A drone motor needs its spindle: 20,100 rpm, 12,000 pieces a year, outdoors from -10 to 55 °C.

Measure from the lower face of the lower bearing, upward. Two 683 bearings with 3 mm bores sit at 0 to 3 and 8.2 to 11.2, each with a 0.3 mm shim on its outer side. From 11.5 up, the aluminium rotor has a hole reamed to 2.97 H6; above 15.8 it is 2.85 mm, and its flat floor is at 16.3. The joint with the rotor must carry 3.1 N of lift and 50 mN m by itself, yet the rotor with this part must slide out of the bearings for service.

A DIN 6799 clip of size 2.3, 0.6 mm thick, keeps the rotor in, with 0.2 mm of end play below the lower shim. The mounting ends at -3, and nothing may stick out below it.

One diameter has to slide in the bearings and grip in the rotor. I grind it to 2.99 h5: about 0.01 mm free in the 3 mm bores, and about 0.01 to 0.02 mm tight in the 2.97 mm hole. At 55 °C the aluminium grows away by 35 K x 13 x 10⁻⁶ x 3 mm = 0.0014 mm, so the grip stays.

Bearing rings and clip would wear a soft pin, so it is 420 stainless, turned, hardened and then ground. It runs from -2.3 to 16.3, 18.6 mm long, and stops on the floor of the hole, which sets its depth when pressed. A 0.8 mm taper at that end leads it in and clears the narrower drilled part.

The clip's groove is 2.3 mm across and 0.65 mm wide, with its lower face at -1.1. That puts the clip's top at -0.5 and leaves the 0.2 mm of play. Below it, 1.2 mm of shaft backs the clip.

The model, in OpenSCAD:

```openscad
// Motor shaft.

$fn = 96;

BEARING_BORE = 3;
LEAD_IN = 0.3;
SHIM_T = 0.3;
SHAFT_D = BEARING_BORE - 0.01;
SHAFT_ENDS = [-2.3, 16.3];
SHAFT_NOSE = 0.8;  // its tapered nose stops on the flat floor of the rotor's hole
CLIP_GROOVE_D = 2.3;
CLIP_T = 0.6;
CLIP_GROOVE_W = 0.65;
END_PLAY = 0.2;  // the pull of the magnets centres the rotor within it
CLIP_Z = -SHIM_T - END_PLAY - CLIP_T;

module shaft() {
    low = SHAFT_ENDS[0];
    high = SHAFT_ENDS[1];
    r = SHAFT_D / 2;
    groove = CLIP_GROOVE_D / 2;
    c = LEAD_IN;
    lip = CLIP_Z + CLIP_GROOVE_W;

    // A half section (radius, z) to revolve about z.
    rotate_extrude()
        polygon([
            [0, low],
            [r - c, low],
            [r, low + c],
            [r, CLIP_Z],
            [groove, CLIP_Z],
            [groove, lip],
            [r, lip],
            [r, high - SHAFT_NOSE],
            [r - c, high],
            [0, high]
        ]);
}

shaft();
```
